In a prosthetic foot, a hollow polyurethane ring works as shock and twist spring. This part passes its forces to the shaft above.

Datum: the flat underside of the shaft's dome, Ø40, on the shaft axis; sizes run downward. The shaft is Ø21.95. Its key, Ø29 with flats 23.8 apart, reaches 2.5 mm down, followed by an R3 fillet. An R0.76 fillet joins the key to the dome.

The ring's outer shoulder meets this part at 11 mm and its end face at 7 mm. That end is Ø48.8 outside and Ø31 inside, with 14 pegs, Ø5.5 x 3, on a Ø38 circle at 24° pitch. The fifteenth place is taken by a port of Ø12, centred at radius 27.5, which passes upward. Seen from above, it lies 13° clockwise from the square to one of the key's flats.

At full stroke a fixed neck, Ø29 with an end face from Ø25.6 to Ø28, must be stopped at 8.5 mm. Loads: up to 4,400 N, and 23 N m of twist. Sweat. 1,500 a year.

Aluminium 7075-T6 keeps this wide part light and is strong enough for the stop. At full stroke the neck's face of 101 mm² sees 4,400 / 101 = 44 MPa. The part is turned from bar, milled and anodised against sweat.

It is 11 mm high and Ø55.2. An annular seat 4 mm deep takes the ring's end, and its outer rim is rounded to 1.5 mm because the soft wall rolls over it. Fourteen holes, 3.1 deep, take the pegs. Inside the seat a hub stands at 8.5 mm to meet the neck.

On top, a pocket 24 mm across flats and 3 deep fits over the key with 0.2 mm of play, which retaining compound fills. A cone below the pocket clears the R3 fillet. The pocket's mouth has a 0.8 mm chamfer for the R0.76 fillet at the dome. With 0.1 mm of play, a chamfer of 0.5 mm reaches only 0.6 mm from the flat: its edge rides on the fillet and holds the flange about 0.02 mm off the dome. One of 0.8 mm clears the fillet even where the play is taken up, and the flange seats on the dome. The outside slopes in to Ø40 at the dome. A notch of Ø14 lets the port through.

The part in CadQuery (millimetres):

```python
"""Upper flange. z = 0 is its rim, 11 mm below the dome's underside, and z runs upward."""

import math
import cadquery as cq

LEAD_IN = 0.5
NECK_D = 29
SEAT_D = 49
SEAT_DEPTH = 4
SEAT_CORNER_R = 0.762
SEAT_RIM_R = 1.5  # the outer wall rolls over it
PEGS = 15
PEG_D = 5.5
PEG_CIRCLE_D = 38
PEG_HOLE_H = 3.1
PORT_ANGLE = -103  # from +X, which runs along the key's flats
NOTCH_ROOT_R = 21
FLANGE_NOTCH_D = 14
CAP_D, CAP_H, CAP_LIP_H, CAP_TOP_D = 55.2, 11, 3, 40
CAP_SLOPE, CAP_LIP_R, CAP_BLEND_R = ((24.7, 4.8), (21.4, 9.4)), 1, 4
KEY_FLATS = 24
KEY_H = 3
KEY_POCKET_L = 30
KEY_CORNER_R = 3.5
KEY_MOUTH = 0.8  # the chamfer at the pocket's mouth clears the key's R0.76 fillet, so that the flange seats on the dome
KEY_ROOT_R, KEY_ROOT_RELIEF = 3, 2  # the shaft's fillet, and the chamfer that clears it
HUB_DEPTH = 2.5  # inside the ring, a hub meets the housing's neck at full stroke
SHAFT_D = 22


def way(degrees):
    return cq.Vector(math.cos(math.radians(degrees)), math.sin(math.radians(degrees)), 0)


DRILL_POINT = math.tan(math.radians(31))
KEY_L = KEY_H - LEAD_IN
PEG_ANGLES = [k * 360 / PEGS for k in range(1, PEGS)]


def peg_places(port_angle=0):
    return [way(port_angle + angle) * (PEG_CIRCLE_D / 2) for angle in PEG_ANGLES]


def seat_cutter(port_angle):
    """The ring's seat above z = 0, with its round rim and the holes for the pegs."""
    inner, seat = NECK_D / 2, SEAT_D / 2
    points = [(inner, -1), (inner, SEAT_DEPTH), (seat, SEAT_DEPTH), (seat, 0), (seat + 2 * SEAT_RIM_R, 0), (seat + 2 * SEAT_RIM_R, -1)]
    section = (
        cq.Sketch()
        .polygon(points + points[:1])
        .vertices(">Y").fillet(SEAT_CORNER_R)
        .reset()
        .vertices(cq.selectors.NearestToPointSelector((seat, 0, 0))).fillet(SEAT_RIM_R)
        .reset()
    )
    ring = cq.Workplane("XZ").placeSketch(section).revolve(360, (0, 0, 0), (0, 1, 0))
    places = cq.Workplane("XY", origin=(0, 0, SEAT_DEPTH)).pushPoints(peg_places(port_angle))
    holes = places.circle(PEG_D / 2).extrude(PEG_HOLE_H)
    lead_in = cq.Solid.makeCone(PEG_D / 2 + LEAD_IN, PEG_D / 2, LEAD_IN * DRILL_POINT)
    lead_ins = places.eachpoint(lambda place: lead_in.moved(place), True, combine=True)
    return ring.union(holes.union(lead_ins))


def upper_flange_section():
    rim, bore, floor = CAP_D / 2, SHAFT_D / 2, CAP_H - KEY_H
    points = [
        (bore + LEAD_IN, HUB_DEPTH), (NECK_D / 2, HUB_DEPTH), (NECK_D / 2, 0), (rim, 0), (rim, CAP_LIP_H), *CAP_SLOPE, (CAP_TOP_D / 2, CAP_H), (bore + KEY_ROOT_RELIEF, CAP_H),
        (bore + KEY_ROOT_RELIEF, floor), (bore, CAP_H - KEY_L - KEY_ROOT_R), (bore, HUB_DEPTH + LEAD_IN),
    ]
    (low_x, low_z), (high_x, high_z) = CAP_SLOPE
    slope = cq.selectors.BoxSelector((high_x - 0.1, low_z - 0.1, -1), (low_x + 0.1, high_z + 0.1, 1))
    return (
        cq.Sketch()
        .polygon(points + points[:1])
        .vertices(slope).fillet(CAP_BLEND_R)
        .reset()
        .vertices(">X").fillet(CAP_LIP_R)
        .reset()
    )


flange = cq.Workplane("XZ").placeSketch(upper_flange_section()).revolve(360, (0, 0, 0), (0, 1, 0))
flange = flange.cut(seat_cutter(PORT_ANGLE))

pocket = cq.Sketch().rect(KEY_POCKET_L, KEY_FLATS).vertices().fillet(KEY_CORNER_R).reset()
flange = flange.cut(cq.Workplane("XY", origin=(0, 0, CAP_H)).placeSketch(pocket).extrude(-KEY_H))
flange = flange.cut(cq.Workplane("XY", origin=(0, 0, CAP_H - KEY_MOUTH)).placeSketch(pocket).extrude(KEY_MOUTH, taper=-45))

notch = way(PORT_ANGLE) * (NOTCH_ROOT_R + FLANGE_NOTCH_D / 2)
flange = flange.cut(cq.Workplane("XY").center(notch.x, notch.y).circle(FLANGE_NOTCH_D / 2).extrude(CAP_H))

result = flange
```
